This is the upper terminal of a vacuum capacitor and its only mounting: it carries the whole 2.2 kg in any attitude, and 100 A rms at 13.56 MHz. Take depths from the mounting face. Six M5 screws on a 61 mm circle reach 5 mm in. A copper seal ring, 57 mm outside, is brazed on at 8 mm. A bellows 45 mm across ends at 4.5 mm. On the axis a bearing support is brazed in flush, with a head 31.44 mm across and 2.5 mm thick above a 29.87 mm shank. Inside the seal ring and outside the bellows is vacuum. The other terminal faces the underside, 5 kV away in test. Diameter is limited to 100 mm, and 2,000 are needed a year.

It conducts current and heat into the mounting plate and is brazed to copper, so it is oxygen-free copper, turned with the vacuum side first and then drilled and tapped.

At 70 mm across, 2 mm of copper remains outside the M5 threads. The thickness is 8.5 mm. Threads 6.2 mm deep clear the 5 mm screws, and flat-bottomed holes 7.4 mm deep leave 1.1 mm below them, or 0.6 mm where they overlap the edge of the ring's seat. A pointed drill would go deeper.

The underside has a 57.06 mm seat, 0.5 mm deep, that centres the seal ring. Inside it a 48 mm well gives the bellows 1.5 mm a side. The middle is bored 30 mm, with a 31.5 mm counterbore for the support's head.

The lower outer edge is rounded to 2 mm, because it faces the other terminal and a sharp edge would raise the field.

The part in FreeCAD (millimetres):

```python
"""Flange. The moving side's terminal, with a seat for the seal ring and a well for the bellows.

Z = 0 is the underside, and Z points up to the mounting face at 8.5.
"""

import FreeCAD as App
import Part
from FreeCAD import Vector

BRAZE_GAP = 0.06  # on the diameter of the seal ring's seat
EDGE = 0.3  # broken edges
SEAM = 0.2  # chamfers that take the filler at a seam
RING_D = 57
RING_SEAT = 0.5
FLANGE_D, FLANGE_H, FLANGE_ROUND = 70, 8.5, 2
BOLTS, BOLT_START, BOLT_D, BOLT_PITCH, BOLT_SINK = 6, 30, 5, 0.8, 6
FLANGE_PCD = 61
FLANGE_THREAD, FLANGE_DRILLED = 6.2, 7.4
BELLOWS_BORE = 30
WELL_D = 48
WELL_H = 4
SUPPORT_HEAD_D = 31.5
SUPPORT_HEAD_H = 2.5


def boss(d, z0, z1):
    """A round feature from z0 up to z1."""
    return Part.makeCylinder(d / 2, z1 - z0, Vector(0, 0, z0))


def taper(d0, d1, z0, z1):
    """A cone from d0 at z0 up to d1 at z1."""
    return Part.makeCone(d0 / 2, d1 / 2, z1 - z0, Vector(0, 0, z0))


def rims(piece, *places):
    """The round edges at these (diameter, height)."""
    return [edge for edge in piece.Edges if isinstance(edge.Curve, Part.Circle)
            and any(abs(2 * edge.Curve.Radius - d) + abs(edge.Curve.Center.z - z) < 0.01 for d, z in places)]


def terminal_holes(piece, face, circle, thread, drilled):
    """Flat-bottomed, so that they stay clear of the vacuum."""
    tools = [
        boss(BOLT_D - BOLT_PITCH, -drilled, 0),
        boss(BOLT_D, -thread, 0),
        taper(BOLT_D, BOLT_SINK, (BOLT_D - BOLT_SINK) / 2, 0),
    ]
    for i in range(BOLTS):
        angle = BOLT_START + i * 360 / BOLTS
        for tool in tools:
            placed = tool.translated(Vector(circle / 2, 0, face))
            piece = piece.cut(placed.rotated(Vector(0, 0, 0), Vector(0, 0, 1), angle))
    return piece


flange = boss(FLANGE_D, 0, FLANGE_H)
flange = flange.makeFillet(FLANGE_ROUND, rims(flange, (FLANGE_D, 0)))
flange = flange.cut(boss(RING_D + BRAZE_GAP, 0, RING_SEAT))
flange = flange.cut(boss(WELL_D, 0, WELL_H))
flange = flange.cut(boss(BELLOWS_BORE, 0, FLANGE_H))
flange = flange.cut(boss(SUPPORT_HEAD_D, FLANGE_H - SUPPORT_HEAD_H, FLANGE_H))
flange = flange.removeSplitter()
flange = flange.makeChamfer(EDGE, rims(flange, (FLANGE_D, FLANGE_H), (WELL_D, RING_SEAT)))
flange = flange.makeChamfer(SEAM, rims(flange, (SUPPORT_HEAD_D, FLANGE_H)))
flange = terminal_holes(flange, FLANGE_H, FLANGE_PCD, FLANGE_THREAD, FLANGE_DRILLED)

result = flange.removeSplitter()
Part.show(result)
```
